Please design the front half of the casing round an X-ray counter. It backs the lead and carries the roof. The origin is on the table top at the casing's middle; x points to the back half, y across, z up.

- The casing is 800 (x) by 1,000 (y) outside. The back half starts at x = 0, flush with yours.
- You stand on a 6 mm base frame and meet the roof at z = 740. Both, and the back half, are welded to you from outside.
- Soft lead, 4 mm thick, is dressed to the inside. Leave at least 980 clear across y. Seams leak rays.
- A tray 420 wide runs out through the front, centred on y = 150. Its underside is at z = 28, and its load reaches z = 90.
- A shutter inside covers y = −126 to 426 and z = 0 to 150. It must lap the opening by 50 at the sides and 20 at top and bottom.

The two halves together carry 200 kg, standing or hanging. Dry indoor use; two a year.

Seams are where rays escape, so the front corners should be bends. One sheet of 4 mm mild steel is laser cut and folded into a U: a face 1,000 wide with two returns of 400. The only joints with the back half then lie on the flat sides, where a lead strip can cover them. The height is 740 − 6 = 734 mm.

The bends have an inside radius of 6 mm, which soft lead can follow. The inside is 992 mm across, and 984 between the lead. Strips of the same 4 mm lead inside the seams would leave only 976 there, 4 less than asked, so the lining's designer is asked to put them on the outside of the casing, where the sides are flat: one of 50 × 734 mm centred on each seam, with the seam's weld ground flush beneath it and its ends dressed over the welds to frame and roof. That keeps the 984 clear. A ray that slips between the two linings passes the steel and meets the strip, which reaches 25 mm to each side of the seam. The strips are glued on after the powder coating and painted over by brush, so that nobody touches bare lead.

The opening is 440 × 80 mm, from z = 20 to 100. That leaves 10 mm on each side of the tray, 8 below it and 10 above its load. The shutter laps it by 56 mm at the sides, 20 below and 50 above.

Half of 200 kg on the top edge is 981 N on about 7,100 mm², or 0.14 MPa, so strength doesn't set the thickness. The 4 mm is there to keep the wide face stiff behind its lead. Powder coating is enough indoors; it goes on once the casing is welded, and before the lead.

The part in build123d (millimetres):

```python
"""Front shell. The origin is the middle of the face's outside, which is x = -400, y = 0, z = 373 in the brief.
Here x runs across (the brief's y), y up (its z), and z toward the back half (its x)."""

from build123d import *

DECK = 1000
SHIELD, SHIELD_AT, SHIELD_TOP = (800, 1000), (1500, 900), 1740
SHIELD_WALL = 4
SHIELD_BEND = 6
RING_THICK = 6
BEAM_AT = (1450, 1050)
MOUTH, MOUTH_Z = 440, (20, 100)
CUT = Mode.SUBTRACT


def block(x0, x1, y0, y1, z0, z1, mode=Mode.ADD):
    with Locations((min(x0, x1), min(y0, y1), min(z0, z1))):
        Box(abs(x1 - x0), abs(y1 - y0), abs(z1 - z0), align=Align.MIN, mode=mode)


def slab(w, h, r, z0, z1, at=None, mode=Mode.ADD):
    with BuildSketch(Plane((at or Location()) * Pos(0, 0, z0))) as plan:
        RectangleRounded(w, h, r)
    extrude(plan.sketch, amount=z1 - z0, mode=mode)


def folded(w, h, t, r, flanges):
    """Sheet with a base of w x h outside on z = 0, and flanges {angle of their side: height outside} folded up."""
    back = {turn: (r + t) * (turn in flanges) for turn in (0, 90, 180, 270)}
    block(back[180] - w / 2, w / 2 - back[0], back[270] - h / 2, h / 2 - back[90], 0, t)
    for turn, high in flanges.items():
        reach, run = (w / 2, h) if turn % 180 == 0 else (h / 2, w)
        first, last = run / 2 - back[(turn + 90) % 360], run / 2 - back[(turn - 90) % 360]
        with BuildSketch(Plane(Rot(0, 0, turn) * Plane.XZ.offset(-first).location)) as edge:
            with Locations((reach - r - t, r + t)):
                Circle(r + t)
                Circle(r, mode=CUT)
                Rectangle(r + t, r + t, align=(Align.MIN, Align.MAX), mode=Mode.INTERSECT)
            with Locations((reach, r + t)):
                Rectangle(t, high - r - t, align=(Align.MAX, Align.MIN))
        extrude(edge.sketch, amount=first + last, dir=Vector(0, -1, 0).rotate(Axis.Z, turn))


SHELL_HIGH = SHIELD_TOP - DECK - RING_THICK

with BuildPart() as shell:
    folded(SHIELD[1], SHELL_HIGH, SHIELD_WALL, SHIELD_BEND, dict.fromkeys((0, 180), SHIELD[0] / 2))
    slab(MOUTH, MOUTH_Z[1] - MOUTH_Z[0], 6, 0, SHIELD_WALL, Pos(BEAM_AT[1] - SHIELD_AT[1], sum(MOUTH_Z) / 2 - RING_THICK - SHELL_HIGH / 2), CUT)

result = shell.part
```
